Under the tail of a belt conveyor a flat cover keeps hands off the returning belt. One of these parts lies between the cover and each side rail.

Measured from the rail's end, and from the slot along the middle of its 30 wide underside:
- It must hold the cover 2 to 4 mm clear of the belt, whose lower face hangs 2 mm under the rail.
- It must close the side between rail and cover, from 70 beyond the rail's end to at least 170 inward. An end block continues the rail's underside outward.
- M6 screws pass through cover and part into the slot, 13 and 165 inward of the rail's end.
- The belt's edge runs 25 from the slot's middle.
- Need: 24 a year.

Washers at the screws would set the distance but leave the side open, so this is one continuous strip. Its thickness is the belt's 2 mm plus a 3 mm gap: 5 mm. It is 16 wide, which leaves 17 mm to the belt's edge and stays within the rail's underside. At 246 long it reaches 70 mm beyond the rail's end and 176 mm inward.

Two plain 6.6 holes take the screws, and the corners are rounded by 3. Cut by laser from 5 mm 5052 sheet, it needs no machining, as the sheet's own thickness sets the gap. It is anodised.

The part in build123d (millimetres):

```python
"""Cover strip. Holds the tail cover off the rail, and closes its side. The slot is y = 0, and the rail's underside z = 0. x counts from the conveyor's middle: the rail's end is x = -645, and inward is +x."""

from build123d import *

GRID = 30
LENGTH, INSIDE_W = 1500, 220
RAIL_H = 70
RAIL_Y = (INSIDE_W + GRID) / 2
NOSE_X = (LENGTH - RAIL_H) / 2
BELT_T = 2
NIP_GAP = 3
COVER_EDGE = 133
COVER_X1 = -455
COVER_LIP = 14
COVER_SCREW_X = (-632, -480)
COVER_DROP = BELT_T + NIP_GAP
CLEAR = {3: 3.4, 4: 4.5, 5: 5.5, 6: 6.6, 8: 9}

fold = COVER_X1 - COVER_LIP
with BuildPart() as strip:
    with BuildSketch():
        with Locations(((fold - NOSE_X) / 2, 0)):
            RectangleRounded(fold + NOSE_X, 2 * (COVER_EDGE - RAIL_Y), 3)
        with Locations(*[(x, 0) for x in COVER_SCREW_X]):
            Circle(CLEAR[6] / 2, mode=Mode.SUBTRACT)
    extrude(amount=-COVER_DROP)

result = strip.part
```
